A laser must be focused and centred on a single-mode fibre to within microns while lit, and then fixed for good; this part joins the two sides and allows both movements. Take the flat rear face of the fibre's steel holder as datum: it is 4.2 mm in diameter, with the fibre at its centre. The laser's steel barrel has a spigot 3.46 mm in diameter that ends nominally 1.0 mm from the datum, and a 5.4 mm shoulder 3.0 mm from it. The barrel must be able to move 0.3 mm either way along the axis, and the beam needs 2.0 mm clear. The joint stays put from 0 to 70 °C. One goes in each of 200,000 modules a year.

Focus and centring are separated by giving each its own sliding face. The part is a cup: its flat floor slides across the fibre holder, and its bore guides the spigot.

It is stainless steel 304, which laser welds well to its steel neighbours. It is bored and parted from bar, then turned round to face the welding land.

The outside is 4.2 mm, like the holder, so the weld runs along a plain seam. The floor is 0.6 mm thick with a 2.0 mm aperture. The 3.5 mm bore leaves the spigot 0.04 mm of play on diameter and leaves a sleeve wall of only 0.35 mm, thin enough to weld through into the spigot.

At 2.4 mm long, it takes 1.4 mm of the spigot at the nominal place. There is 0.4 mm free before the spigot and 0.6 mm before the shoulder, enough for 0.3 mm of focusing either way.

The model, in FreeCAD:

```python
"""Z-ring."""

import FreeCAD as App
import Part
from FreeCAD import Vector

RING_D = 4.2
RING_L = 2.4
RING_WALL = 0.6
SPIGOT_D = 3.5
APERTURE_D = 2.0

ring = Part.makeCylinder(RING_D / 2, RING_L)
aperture = Part.makeCylinder(APERTURE_D / 2, RING_L)
spigot_bore = Part.makeCylinder(SPIGOT_D / 2, RING_L - RING_WALL, Vector(0, 0, RING_WALL))

result = ring.cut(aperture).cut(spigot_bore)
Part.show(result)
```
